Design the rod by which an electrician works the lower latch of a plug-in power unit. Fingers turn it by 90° from the front: handle level to the right is free, handle upright is locked.

Distances run along the rod's axis from the front face of the unit's front lip.

- The lip is 1.5 thick, with a 6.6 mm hole.
- A bracket, 1.5 thick, has a second 6.6 hole; its front face is 89.4 behind.
- Between them a hub with a 6.4 bore carries the latch's flag. Its 2 mm cross hole is 75.5 behind, and vertical when the handle is level. Hub and flag rest on the bracket's front through a spring washer.
- The cabinet's door shuts 24.5 in front.

The rod goes in from the front after hub and bracket are in place, and must then stay put in both directions. A pull on the unit does not load it. Dry air, 2,000 a year.

Shaft and handle can be one piece of 6.35 round S235, cut, drilled, bent and zinc plated; a separate handle would need a joint. That diameter turns in the 6.6 holes with 0.25 of play and fits the hub's bore closely.

The handle is the front end, bent square on a 7 radius and reaching 32 from the axis. Its centre lies 13 in front of the lip. That leaves 9.8 behind it for a fingertip and 8.3 in front of it to the door.

As the rod enters from the front, whatever holds it lengthwise has to be added afterwards. Two 2 mm cross holes take spring pins. The first, 75.5 behind the lip, drives the hub and stops the rod from going further in. The second is 91.9 behind, so its pin touches the bracket's rear face and stops the rod from coming out. Both holes are square to the handle.

The part in OpenSCAD (millimetres):

```openscad
// Latch rod, with its handle level: X to the right, Y along the axis toward the rear, Z up.
// The front face of the unit's front lip is at Y = -143.

$fn = 96;
eps = 0.01;

PAN_T = 1.5;
ROD_Y = [-156, -46];
ROD_D = 6.35;
ROD_GRIP = 32;
ROD_BEND = 7;
FLAG_Y = -54.5;
FLAG_T = 2;
ROD_HUB_L = 22;
WAVE_GAP = 0.9;  // fitted height of the spring washer between flag and bracket, about half its travel
BRACKET_Y = FLAG_Y + WAVE_GAP;
CROSS_PIN = [2, 10];  // diameter, length
ROD_PINS_Y = [FLAG_Y - FLAG_T - ROD_HUB_L / 2, BRACKET_Y + PAN_T + CROSS_PIN[0] / 2];


module holes(centres, d, h) {
    for (p = centres)
        translate(p)
            cylinder(d = d, h = h, center = true);
}


module rod() {
    // shank
    translate([0, ROD_Y[1], 0])
        rotate([90, 0, 0])
            cylinder(d = ROD_D, h = ROD_Y[1] - ROD_Y[0] - ROD_BEND + eps);

    // bend
    translate([ROD_BEND, ROD_Y[0] + ROD_BEND, 0])
        rotate([0, 0, 180])
            rotate_extrude(angle = 90)
                translate([ROD_BEND, 0])
                    circle(d = ROD_D);

    // grip
    translate([ROD_BEND - eps, ROD_Y[0], 0])
        rotate([0, 90, 0])
            cylinder(d = ROD_D, h = ROD_GRIP - ROD_BEND + eps);
}


difference() {
    rod();
    holes([for (y = ROD_PINS_Y) [0, y, 0]], CROSS_PIN[0], 2 * ROD_D);
}
```
